The cast base of a welding robot has a box at its rear where the arm's cables plug in. This part closes the box and carries what belongs there. Positions are from the box's centre line and the base's underside.

- The opening is 160 mm wide and reaches from 28 to 132 mm up. Round it are six M5 threads, 87 mm to each side at heights of 20, 75 and 130 mm. The box ends 148 mm up.
- Two cable connectors, upright: cut-out 35 x 82 mm, flange 44 x 113 mm and 4.5 mm thick, four M4 x 8 screws at 32 x 103 mm, locking lever 48 mm wide.
- One circuit board, 56 x 84 mm, held 10 mm behind the plate by four M3 spacers at 46 x 74 mm, with studs 4 mm long.
- It is removed to reach a grease nipple, and sees dust and spatter.
- 50 a year.

Everything here is a hole in a flat sheet, so the plate is laser-cut from 4 mm S235, tapped and powder-coated.

The arrangement follows from the width. The board sits in the middle, and the connectors stand 52 mm to either side, all centred 78 mm up. The cut-outs then begin 34.5 mm out, past the board's edge at 28 mm, and the flanges end at 74 mm, clear of the fixing screws at 87 mm. Between the two levers 56 mm remain for fingers.

The thickness suits the threads. The connector screws reach 3.5 mm into the plate, so they don't strike the casting, which lies behind the lowest of them. The spacers' 4 mm studs end flush.

The plate measures 192 x 136 mm and starts 8 mm above the base's underside, so it comes off without touching the surface on which the robot stands. Six M5 screws hold it.

CAD program (CadQuery, mm):

```python
"""Connector plate."""

import cadquery as cq


def grid(xs, ys):
    return [(x, y) for x in xs for y in ys]


BOX_HALF = 96
BOX_TOP = 148
BOARD_UP = 78
CONNECTOR_SCREWS = grid((-87, 87), (20, 75, 130))  # M5, clearance holes
SOCKET_AT, SOCKET_WINDOW = [(-52, 78), (52, 78)], (35, 82)  # cut-out and holes of connector size 16B
SOCKET_SCREWS = [(x + dx, y + dy) for x, y in SOCKET_AT for dx, dy in grid((-16, 16), (-51.5, 51.5))]  # M4, tapped
BOARD_SCREWS = grid((-23, 23), (BOARD_UP - 37, BOARD_UP + 37))  # M3, tapped

t = 4
y0, y1 = 8, BOX_TOP - 4

windows = (
    cq.Workplane("XY")
    .placeSketch(cq.Sketch().push(SOCKET_AT).rect(*SOCKET_WINDOW).reset().vertices().fillet(3))
    .extrude(-t)
)

panel = (
    cq.Workplane("XY")
    .moveTo(0, (y0 + y1) / 2)
    .rect(2 * BOX_HALF, y1 - y0)
    .extrude(-t)
    .edges("|Z")
    .fillet(8)
    .cut(windows)
)

# Screw holes, all through the plate
for points, d in ((CONNECTOR_SCREWS, 5.5), (BOARD_SCREWS, 3), (SOCKET_SCREWS, 4)):
    panel = panel.cut(cq.Workplane("XY").pushPoints(points).circle(d / 2).extrude(-t))

result = panel
```
